Inside a main breaker, the handle, a tripping cradle and a fixed pin must keep their places to each other while strong springs snap over. Design the piece that holds all three.

It stands on the case floor, which is 3 mm thick. Two M4 × 6 screws come up through it, 20 mm apart across the breaker. From their line, with heights above the floor:

- Handle: 5 mm trunnions, 14.5 mm toward the load end, 28 mm up. It is 39.4 mm wide and is lowered in from the front. Springs pull it toward the floor with up to 240 N.
- Cradle: a 6 mm pin, 4 mm toward the line end, 12 mm up.
- Fixed pin: 4 mm, 0.2 mm toward the line end, 20.5 mm up.

Both pins are 45 mm long and slide in from the side. The released cradle lands on this piece, 2 mm above the floor and 16 to 25 mm toward the line end. Room on the floor is 45.8 mm across, 31 mm toward the load end and 32 mm toward the line end. Volume: 60,000 a year.

Handle, cradle and fixed pin all need support on both sides, so the frame is a U of 2 mm steel. A progressive die pierces the pivot holes, taps the screw holes and bends both walls in one stroke, which keeps the pivots in line. Zinc protects it.

The walls are 40 mm apart inside, which leaves the handle 0.3 mm a side. Outside they measure 44 mm, so the 45 mm pins pass through both.

- **Handle seats:** 5.2 mm slots, open at the top. The handle drops in and the springs hold it down. Each wall takes 120 N, or 120 / (5 × 2) = 12 MPa.
- **Pin holes:** 6.2 and 4.1 mm, for a sliding fit. There is 4.2 mm of steel between them, and the lower one stays 4.9 mm above the bend, so bending doesn't distort it.
- **Web:** it is tapped M4 for the two screws, so no nuts are needed, and it gives the released cradle a steel landing.

The walls are 35 mm high and 49 mm long.

The part in OpenSCAD (millimetres):

```openscad
// Frame. x runs across the breaker from its middle, y from its load end toward the line end (the screws are at y = 105), z up from the case floor.
// The _AT points are (y, z) from the axis of the moving contacts, at PIVOT_Y and PIVOT_Z; PIVOT_Z counts from the underside of the case floor.

$fn = 96;

DRAFT = 1;  // degrees by which each side of the handle's slots leans outward
CU = 3;  // thickness of the breaker's copper bars, and of its case floor
PIN_D = 4;
FLOOR = CU;
PIVOT_Y = 64;
PIVOT_Z = 26;
DOWEL_HOLE = PIN_D + 0.1;
CRADLE_AT = [45, -11];
HANDLE_AT = [26.5, 5];
KICKER_AT = [41.2, -2.5];
TRUNNION_D = 5;
FRAME_W = 44;
FRAME_T = 2;  // steel sheet, and its inside bend radius
FRAME_FROM = 82;
FRAME_TO = 131;
FRAME_H = 35;
CRADLE_PIN_D = 6;
FRAME_SCREWS = [for (x = [-10, 10]) [x, 105]];
CORNER_R = 2;
SCREW_R = 2;
eps = 0.01;

// Rectangle with its outer corners rounded.
module rounded(size, r) {
    offset(r = r) offset(delta = -r) square(size);
}

// Sheet folded into a channel, taller than the frame.
module folded(w, length, t) {
    linear_extrude(length)
        difference() {
            translate([-w / 2, 0])
                rounded([w, 2 * FRAME_H], 2 * t);
            translate([-w / 2 + t, t])
                rounded([w - 2 * t, 2 * FRAME_H], t);
        }
}

// A round seat, and the drafted slot that leads up from it.
module open_slot(d, h) {
    mouth = d / 2 + h * tan(DRAFT);
    circle(d = d);
    polygon([[-d / 2, 0], [d / 2, 0], [mouth, h], [-mouth, h]]);
}

// Side view of the walls; it runs on below the floor, so only the top corners are rounded.
module side() {
    pivot = [PIVOT_Y, PIVOT_Z - FLOOR];
    difference() {
        offset(r = CORNER_R) offset(delta = -CORNER_R)
            difference() {
                translate([FRAME_FROM, -FRAME_H])
                    square([FRAME_TO - FRAME_FROM, 2 * FRAME_H]);
                translate(pivot + HANDLE_AT)  // the springs keep the handle down in this seat
                    open_slot(TRUNNION_D + 0.2, FRAME_H);
            }
        translate(pivot + CRADLE_AT)
            circle(CRADLE_PIN_D / 2 + 0.1);
        translate(pivot + KICKER_AT)
            circle(DOWEL_HOLE / 2);
    }
}

module frame() {
    difference() {
        intersection() {
            translate([0, FRAME_TO + eps, 0])
                rotate([90, 0, 0])
                    folded(FRAME_W, FRAME_TO - FRAME_FROM + 2 * eps, FRAME_T);
            rotate([90, 0, 90])
                linear_extrude(FRAME_W + 2, center = true)
                    side();
        }
        for (p = FRAME_SCREWS)
            translate([p[0], p[1], -1])
                cylinder(r = SCREW_R, h = FRAME_T + 2);
    }
}

frame();
```
